Where two units of a robot arm meet, sixteen button-head screws and a dowel lie in a turned step of 131 mm diameter and 15 mm width, their heads just below its surface. The flats milled for the heads leave only two lands of the step at full diameter, 1.75 mm wide at its shoulder and 2.75 mm at its open side. The step needs a cover that comes up to 134 mm, which is flush with the barrel beside it at two of an arm's seams and 1 mm below it at the third, keeps carton dust out of the screw heads and can be taken off by hand for service. One side of the step is a shoulder, the other is closed by the neighbouring unit, which may turn against it; three seams an arm make 1,200 a year.

The cover goes on after the joint is closed, so it must either open or stretch over the barrel. A split ring would need a catch. A plain silicone ring stretches over, grips by itself and peels off again.

It is cut from tube, with no mould. The wall is 1.5 mm, which brings the ring to 134 mm on its seat. Its free bore is 127 mm on a 131 mm seat, which gives 3% of stretch. Silicone grows by about 0.025% per kelvin and the aluminium under it by 0.0023%, so a ring with a free bore of 130.4 mm, and half a per cent of stretch, would be slack once the joint is 20 K warmer than when it was fitted, and dust could get under it. Of the 3%, 40 K of warming takes 0.9%, and on the two lands the ring still comes within 0.2 mm of 134 mm. Over the flats between them, 10.5 mm wide, it dips by about a quarter of a millimetre, which keeps it clear of the screw heads, 0.4 mm down.

It is cut 14.5 mm wide, 0.5 mm narrower than the step, and the stretch takes another 0.2 mm. If it filled the step, it could rub on the neighbouring unit where that turns. The shoulder and that unit keep it from creeping off sideways, so it needs no glue.

The model, in CadQuery, with the ring at its free size:

```python
"""Medium band."""

import cadquery as cq

BAND_T = 1.5
BAND_STRETCH = 4  # on the diameter; keeps the ring tight when the joint is warm

stub_r = 67
band = 15  # width

outside = 2 * stub_r - BAND_STRETCH
bore = 2 * (stub_r - BAND_T) - BAND_STRETCH

result = cq.Workplane("XY").circle(outside / 2).circle(bore / 2).extrude(band - 0.5)
```
